In a three-jaw gripper built 2,000 times a year, this part turns a piston's 4.3 mm stroke into equal jaw movements, carrying 344 N along its axis and up to 491 N sideways if one jaw stalls. Taking the underside of its head as zero, an 8 mm guide with an O-ring in it lies 1 to 6.3 mm behind, the piston's 8 mm socket ends 15 mm behind and offers an M4 × 8 screw that reaches 5.2 mm into the rod, and a fixed cover lies 10.5 mm ahead, with 0.5 mm of overtravel to allow for. The three jaws, 120° apart, have soles 2.7 mm ahead and slots 6.2 mm wide and 2.62 mm deep behind 3.4 mm mouths between lips 2.2 mm thick; the slots close in toward the front at 35° to the axis, their outer faces reach a radius of 13.1 mm at zero height, and the head must pass, from the front, an 11 mm hole with three 6 mm wide gaps running out from it.

Head and rod are one piece of 420 stainless, so no joint sits between the guide and the side load. It is turned, milled to three arms on an indexer and hardened; then only the rod is ground. The rod is 7.96 mm for 0.04 mm of play, with a 7.5 mm relief for the wheel and a tapered end that enters the O-ring without cutting it.

Each arm is 5.8 mm wide to pass the 6 mm gaps. Two flutes leave a T-head 2.5 mm thick on a 3 mm web, which clears the jaw's mouth by 0.2 mm a side. The head is 5.5 mm high: after 4.3 mm of stroke and 0.5 mm of overtravel it is still 0.2 mm short of the cover. Edges under the heads are chamfered 0.3 mm to lead into the hooks. Fillets of 4.5 mm join the arms, and the rod's end is tapped M4, 7 mm deep.

The part in OpenSCAD (millimetres):

```openscad
// Wedge. Origin on the axis, under the arms; the rod points to -z.

$fn = 96;

EDGE = 0.3;  // lead-in and edge break
COAT_ROOM = 0.03;  // what the hard anodising takes off a hole or slot
JAW_ANGLES = [0, 120, 240];
ROD_SEAL = [8, 1.5];  // bore and cord
GUIDE_PLAY = 0.03 + COAT_ROOM;
TEE_Z = 29;
JAW_R = 7;  // inner end, shut
SOLE_Z = TEE_Z + GUIDE_PLAY / 2;
HOOK_ANGLE = 35;  // from the axis
HOOK_X = 4.2;  // where the slot's floor meets the jaw's sole
HOOK_PLAY = 0.12;  // both are finish-milled before hardening; the air takes it up, and the bumper's give makes up the stroke
HEAD_W = 5.8;
HEAD_T = 2.5;
WEB_W = 3;
FLUTE_W = 2.5;  // the groove behind the head, in which a lip runs
WEDGE_Z = 26.3;
WEDGE_H = 5.5;  // stays 0.2 under the cover even with the bumper squashed flush
WEDGE_D = 23;  // a jaw that butts on an arm's tip has its hook under the head, with 0.9 to spare
WEDGE_FILLET = 4.5;
ROD_D = ROD_SEAL[0] - 0.04;
ROD_L = 15;
ROD_RELIEF = [7.5, 1];  // diameter and width of the grinding relief, which stays ahead of the guide
ROD_LEAD = [0.4, 1.1];  // radial and axial, for the seal
BOLT_THREAD = 4;
BOLT_DEPTH = 7;
PITCH = 0.7;  // ISO coarse thread, M4
MOUTH = 0.2;  // chamfer of a tapped hole
DRILL_POINT = 140;
HOOK_FLOOR = HOOK_X * cos(HOOK_ANGLE);
HEAD_FACE = HOOK_FLOOR + JAW_R * cos(HOOK_ANGLE) + (SOLE_Z - WEDGE_Z) * sin(HOOK_ANGLE) - HOOK_PLAY / 2;
EPS = 0.01;

function point_length(d) = d / 2 / tan(DRILL_POINT / 2);

// A blind tapped hole below z = 0, with its chamfer and a drill point
module tapped_hole(thread, depth) {
    core = thread - PITCH;
    drilled = depth + 2 * PITCH;
    tip = drilled + point_length(core);
    rotate_extrude()
        polygon([[0, EPS], [0, -tip], [core / 2, -drilled], [core / 2, -depth], [thread / 2, -depth],
                 [thread / 2, -MOUTH], [thread / 2 + MOUTH, 0], [thread / 2 + MOUTH, EPS]]);
}

// A face of the hook: x runs down the slope, the normal points outward and forward
module hook_plane(distance) {
    rotate([0, 90 - HOOK_ANGLE, 0])
        translate([0, 0, distance])
            children();
}

module star() {
    offset(r = -WEDGE_FILLET)
        offset(delta = WEDGE_FILLET)
            for (angle = JAW_ANGLES)
                rotate(angle)
                    translate([0, -HEAD_W / 2])
                        square([WEDGE_D, HEAD_W]);
}

// The round that bounds the arms, with the lead-in under their tips
module tips() {
    rotate_extrude()
        polygon([[0, -EPS], [WEDGE_D / 2 - EDGE - EPS, -EPS], [WEDGE_D / 2, EDGE],
                 [WEDGE_D / 2, WEDGE_H + EPS], [0, WEDGE_H + EPS]]);
}

// The face that pushes, and two flutes that leave a T-head to pull
module head_cuts() {
    hook_plane(HEAD_FACE)
        linear_extrude(WEDGE_H)
            square([WEDGE_D, 2 * HEAD_W], center = true);
    hook_plane(HEAD_FACE - HEAD_T - FLUTE_W)
        linear_extrude(FLUTE_W)
            for (side = [-1, 1])
                translate([0, side * (WEB_W + HEAD_W) / 2])
                    square([WEDGE_D, HEAD_W], center = true);
}

// Lead-in along the underside of each head, from the middle of the flute outward
module head_lead_in() {
    start = (HEAD_FACE - HEAD_T - FLUTE_W / 2) / cos(HOOK_ANGLE);
    for (side = [0, 1])
        mirror([0, side, 0])
            translate([start, 0, 0])
                rotate([90, 0, 90])
                    linear_extrude(WEDGE_D / 2)
                        polygon([[HEAD_W / 2 - EDGE - EPS, -EPS], [HEAD_W / 2 + EPS, -EPS],
                                 [HEAD_W / 2 + EPS, EDGE + EPS]]);
}

// Rod, with a grinding relief and a lead-in for the seal
module rod() {
    rotate_extrude()
        polygon([[0, EPS], [0, -ROD_L], [ROD_D / 2 - ROD_LEAD[0], -ROD_L], [ROD_D / 2, ROD_LEAD[1] - ROD_L],
                 [ROD_D / 2, -ROD_RELIEF[1]], [ROD_RELIEF[0] / 2, -ROD_RELIEF[1]], [ROD_RELIEF[0] / 2, EPS]]);
}

// Three arms on a hub, one piece with the rod
difference() {
    union() {
        difference() {
            intersection() {
                linear_extrude(WEDGE_H) star();
                tips();
            }
            for (angle = JAW_ANGLES)
                rotate(angle) {
                    head_cuts();
                    head_lead_in();
                }
        }
        rod();
    }
    // The piston bolt's thread
    translate([0, 0, -ROD_L])
        rotate([180, 0, 0])
            tapped_hole(BOLT_THREAD, BOLT_DEPTH);
}
```
